We need a coloured trim ring around each arm pivot on top of a small quadcopter; four per aircraft, 480,000 a year. It carries no load but must not turn, rattle or come off in a pocket.

Datum: the pivot axis, with z = 0 at the shoulder on which the ring rests. Inside it is a round cap, 8.2 mm across and 1.25 mm high. A neck joins the cap to the body on one side; it is 4.8 mm wide and rises 0.55 mm above the shoulder, and the ring has to cross it. Outside, the body leaves a round recess 10.2 mm across at its foot, but only on the neck's side; elsewhere the ring's rim stands free. Propellers pass well above. The ring is seen and touched, so leave no sharp outer edge.

With cap and recess given, there is room for a wall of just under 1 mm. The ring is 10.1 mm outside and 8.26 mm in the bore: 0.06 mm of play on the cap, close enough to centre it and still drop on by hand.

A notch in the underside, 5.0 mm wide and 0.55 mm high, bridges the neck. It sets the ring's angle and stops it turning, so glue only has to keep it down. At 1.6 mm high, the ring keeps about 1 mm of plastic over the notch and stands 0.35 mm above the cap.

It is injection moulded in blue ABS, which gives the colour without painting. The mould parts at the underside, where the core forms both bore and notch. The top outer edge has a 0.35 mm radius for the fingers, and the bore is chamfered below to find the cap. The lower outer edge has a 0.2 mm radius, because fingers reach it where the rim stands free, and left square on the parting line it would be sharp. The radius is cut into the core's side, which lifts the parting line round the rim by as much.

CAD program (OpenSCAD, mm):

```openscad
// Pivot ring. The shoulder, z = 0 in the brief, is at z = 17.6 here; the pivot axis is x = y = 0, and the neck lies toward -x.

$fn = 96;

DRAFT = 1;
CAP_R = 4.1;
RING_R = 5.05;
Z_RING = 17.6;
Z_RING_TOP = 19.2;
RING_PLAY = 0.06;
NECK_W = 4.8;      // under the ring
Z_NECK = 18.15;
eps = 0.01;

bore = CAP_R + RING_PLAY / 2;

// Arc of radius r at the convex corner p, from the side of a to the side of b, counterclockwise.
function rounded(a, p, b, r, steps = 24) =
    let (
        u = (a - p) / norm(a - p),
        v = (b - p) / norm(b - p),
        half = acos(u * v) / 2,
        centre = p + (u + v) / norm(u + v) * r / sin(half),
        from = p + u * r / tan(half) - centre,
        start = atan2(from[1], from[0]),
        sweep = 180 - 2 * half
    )
    [for (i = [0 : steps])
        let (t = start + sweep * i / steps)
        centre + r * [cos(t), sin(t)]];

module ring_profile() {
    bottom_in = [bore + 0.2, Z_RING];
    bottom_out = [RING_R, Z_RING];
    top_out = [RING_R - 0.03, Z_RING_TOP];
    top_in = [bore + 0.1, Z_RING_TOP];

    polygon(concat(
        [bottom_in],
        rounded(bottom_in, bottom_out, top_out, 0.2),      // fingers reach it where the rim stands free
        rounded(bottom_out, top_out, top_in, 0.35),
        [top_in, [bore, Z_RING_TOP - 0.2], [bore, Z_RING + 0.2]]
    ));
}

// A slot along x that narrows toward the top.
module neck_slot() {
    wide = NECK_W / 2 + 0.1;
    low = wide + eps * tan(DRAFT);
    high = wide - (Z_NECK - Z_RING) * tan(DRAFT);

    translate([-8, 0, 0])
        rotate([90, 0, 90])
            linear_extrude(height = 6)
                polygon([
                    [-low, Z_RING - eps], [low, Z_RING - eps],
                    [high, Z_NECK], [-high, Z_NECK]
                ]);
}

module pivot_ring() {
    difference() {
        rotate_extrude() ring_profile();
        neck_slot();      // bridges the neck, which clocks it
    }
}

pivot_ring();
```
